- Holds the fixed ends of two extension springs on the rocking yoke of a breaker's switching mechanism, and stops the yoke at ON.
- Datum: the middle of the pin, y along it.
- Yoke legs: 1.21 mm sheet, outer faces at y ±12.85, holes 3.1 mm.
- Spring hooks: 1.3 mm wire at y ±6.3, up to 86 N each, both pulling the same way. They must not wander sideways.
- Stop: two steel cheeks, from y ±10 to ±11.5, strike the pin.
- Plastic walls about 26.5 mm apart close off both ends.
- 10,000 operations, greased, -25 to 70 °C. Yearly need: 200,000.

Walls already close both ends, so the pin needs no head, clip or rivet. It is a plain 3 mm pin, 26 mm long: it passes right through both legs and keeps about 0.25 mm to each wall. Chamfers of 0.3 mm lead it into the holes.

Two grooves, 1.3 mm wide and 0.25 mm deep, keep the hooks at ±6.3 mm. They leave 2.5 mm of diameter, the weakest section. The bending moment there is 86 N x 5.9 mm = 507 N mm, and 507 / 1.53 mm³ gives 330 MPa. Hardened 23MnB4 bolt steel carries that with margin and resists wear from the hooks and the cheeks.

The blank is cold headed from wire and the grooves are rolled, which wastes no steel. Zinc plating protects it.

CAD program (build123d, mm):

```python
"""Anchor pin, drawn upright about its middle: z here is the brief's y."""

from build123d import *

YOKE_PIN_L = 26
PIVOT = 3
GROOVE = 2.5
GROOVE_W = 1.3
SPRING_Y = 6.3
CUT = Mode.SUBTRACT


def pair(value):
    return (-value, value)


def grid(xs, ys):
    return [(x, y) for x in xs for y in ys]


length = YOKE_PIN_L

with BuildPart() as pin:
    Cylinder(PIVOT / 2, length)
    chamfer(pin.edges().filter_by(GeomType.CIRCLE), 0.3)
    with BuildSketch(Plane.XZ):
        with Locations(grid([PIVOT / 2], pair(SPRING_Y))):
            Rectangle(PIVOT - GROOVE, GROOVE_W)
    revolve(axis=Axis.Z, mode=CUT)

result = pin.part
```
